This piece is the floor of a small walking robot's torso and carries both hip yaw servos. Datum: midway between the yaw axes on the underside; x right, y back.

- Servos stand on top, shafts down at x = ±25, tails forward. From each axis: M2 nose threads at (±8, 7.2), ledge holes at (±8, -24.5). A motor section 20 wide stands 1.5 proud from y = -21.8 to about -9.4. The 17 mm horn must pass through.
- A thrust washer of 12.4 radius, with ears round the nose screws, bears on the underside behind y = -9.2.
- Frame feet on top have M2 threads at (±7, -17.5) and (±27, 21). The chest skin needs threads at (±7, -26).
- Ten 2.2 mm leads with 10 x 4.5 plugs pass down the middle. A memory card 12 wide comes out behind y = 17.
- Room: y from -31 to 25.
- Load: 0.7 N m of sideways tilt from one hip.
- 100 a year, used indoors.

A flat plate does all of this, so I cut it by laser from 1.5 mm 5052-H32, then drill, tap and anodise it. The thickness equals the step of the motor section, so servo and plate finish flush underneath.

The motor sections sit in openings cut in from the sides. Between such an opening and the 17.5 mm horn hole only 0.45 mm of metal would remain, so a 9 mm slot removes that sliver. Lobes reach out to x = ±37.4 to back the whole washer.

The leads get a 20 mm grommet hole, set 2 mm forward of the axes, and the card a 16 mm notch. On the centre line 26.5 mm of section is left. Even if the full 0.7 N m crossed there, bending would be 700 / (26.5 × 1.5² / 6) = 70 MPa, under half of yield. The ledge and chest screws bite directly in the plate.

CAD program (CadQuery, mm):

```python
"""Pelvis plate. Carries the two hip yaw servos, and backs the whole of each thrust washer."""

import cadquery as cq

BOTH = (-1, 1)
T = 1.5  # thickness of the sheet
M2, M2_CLEAR = 2, 2.4  # the plate's thread is only 0.75 d long, but strips at 900 N: above the screw's proof load of 640 N
LEDGE_Y, LEDGE_X = 24.5, 8  # two through holes
NOSE_Y = 7.2
HIP_X = 25
THRUST_R = 12.4
THRUST_FRONT = -9.2
THRUST_GAP = 9
WAIST_X = 35
FRAME_FRONT = -29.5
FRAME_BACK = 17
FACE_CUT, HORN_CUT = (-21.9, 4.5, 10.3), 17.5  # opening for a servo's motor section: from, a number not used here, half width; it ends at THRUST_FRONT
CHEST_FOOT_SCREWS = [(-7, -26), (7, -26)]
FRONT_FOOT_SCREWS, BACK_FOOT_SCREWS = [(-7, -17.5), (7, -17.5)], [(-27, 21), (27, 21)]
PELVIS_BACK = 24.5
GROMMET_D, GROMMET_Y, CARD_NOTCH = 20, -2, 8


def corners(level, middle=0):
    """The two screw holes at one end of a servo."""
    return [(middle - LEDGE_X, level), (middle + LEDGE_X, level)]


y0, _, half = FACE_CUT
lobe = HIP_X + THRUST_R
right = [
    (WAIST_X, FRAME_FRONT), (WAIST_X, y0), (HIP_X - half, y0), (HIP_X - half, THRUST_FRONT), (lobe, THRUST_FRONT), (lobe, THRUST_R),
    (WAIST_X, THRUST_R + 3), (WAIST_X, PELVIS_BACK)]
left = [(-x, y) for x, y in reversed(right)]

plate = (
    cq.Workplane("XY")
    .polyline(right + left)
    .close()
    .extrude(T)
    .edges("|Z").edges("<Y").fillet(1)
    .edges("|Z").edges(">Y").fillet(2)
    .edges("|Z").edges("<X or >X").edges("<Y").fillet(4)
    .edges("|Z").edges("<X or >X").edges(">Y").fillet(2)
)

# the computer's memory card comes out here
notch_length = PELVIS_BACK + 2 - FRAME_BACK
notch = (
    cq.Workplane("XY")
    .center(0, FRAME_BACK + notch_length / 2)
    .rect(2 * CARD_NOTCH, notch_length)
    .extrude(T)
    .edges("|Z")
    .fillet(1.5)
)
plate = plate.cut(notch)

hips = [(s * HIP_X, 0) for s in BOTH]
ledge_screws = [spot for s in BOTH for spot in corners(-LEDGE_Y, s * HIP_X)]
nose_screws = [spot for s in BOTH for spot in corners(NOSE_Y, s * HIP_X)]

plate = (
    plate
    .pushPoints([(0, GROMMET_Y)]).circle(GROMMET_D / 2).cutBlind(T)  # leads to the legs
    .pushPoints(hips).circle(HORN_CUT / 2).cutBlind(T)
    .pushPoints([(x, THRUST_FRONT / 2) for x, _ in hips]).rect(THRUST_GAP, -THRUST_FRONT).cutBlind(T)
    .pushPoints(ledge_screws + CHEST_FOOT_SCREWS).circle(M2 / 2).cutBlind(T)
    .pushPoints(nose_screws + FRONT_FOOT_SCREWS + BACK_FOOT_SCREWS).circle(M2_CLEAR / 2).cutBlind(T)
)

result = plate
```
